A linear actuator closes a robot's gripper by pulling a cord. Between its rod and the cord we want a link that gives a little, through a spring, and that lets us set the cord's length.

Datum: the rod's end face, x toward the cord, all on the rod's axis.
- A shoulder screw goes into the rod: 3 mm shank, 16 long, head 5 × 2, thread 3.5 more. The link slides on the shank.
- The spring sits on the shank, 5.8 mm outside, and pushes between link and screw head.
- The cord ends in a ferrule, 2 × 3 mm, behind a hollow M2.5 adjusting screw, 6 mm long under a 2 mm head, with 3 mm of range.
- The cord's guide begins at x = 37; the rod advances 3.3 mm from here.
- Free cross-section: 12 × 6.5 mm round the spring, narrowing to 12 × 5.5 mm toward the cord.

The pull reaches 160 N when the actuator stalls. Grease and dust are kept out. 40 a year.

I make it a flat frame: the screw and spring lie inside, the rod pulls at the back and the cord at the front. It is 27.3 × 10 × 4.6 mm, inside the free section.

The window is 21.8 × 7.8 mm. The shoulder screw is 21.5 mm overall, so it just drops in sideways with its spring and then slides back through a 3.1 mm hole. The same length keeps ferrule and screw head apart over the adjuster's whole range.

At 160 N the two side rails, 1.1 × 4.6 mm each, see 16 MPa. The 2.5 mm back wall is the weak point. As a simple beam with the load in its middle it has 160 × 7.8 / 4 = 312 N mm over the metal beside the hole, which is 200 MPa. That is why I mill it from 7075, which yields at about 500 MPa. The front wall is 3 mm thick and tapped M2.5, over six turns of thread for the adjuster.

CAD program (CadQuery, mm):

```python
"""Cord yoke. x from its back, which slides on the shoulder screw; screw and spring go in by the window."""

import cadquery as cq

YOKE = (27.3, 10, 4.6)
YOKE_WINDOW = (21.8, 7.8)
YOKE_BACK = 2.5
YOKE_SCREW = (3, 16)


def rounded_box(size, r, thickness, x):
    return cq.Workplane("XY", origin=(x, 0, 0)).box(*size, thickness).edges("|Z").fillet(r)


length, width, thickness = YOKE
yoke = rounded_box((length, width), 1, thickness, length / 2)
yoke = yoke.cut(rounded_box(YOKE_WINDOW, 1.05, thickness, YOKE_BACK + YOKE_WINDOW[0] / 2))
yoke = yoke.cut(cq.Workplane("YZ").circle((YOKE_SCREW[0] + 0.1) / 2).extrude(YOKE_BACK))
yoke = yoke.cut(
    cq.Workplane("YZ", origin=(length, 0, 0)).circle(2.5 / 2).extrude(-(length - YOKE_BACK - YOKE_WINDOW[0]))
)

result = yoke
```
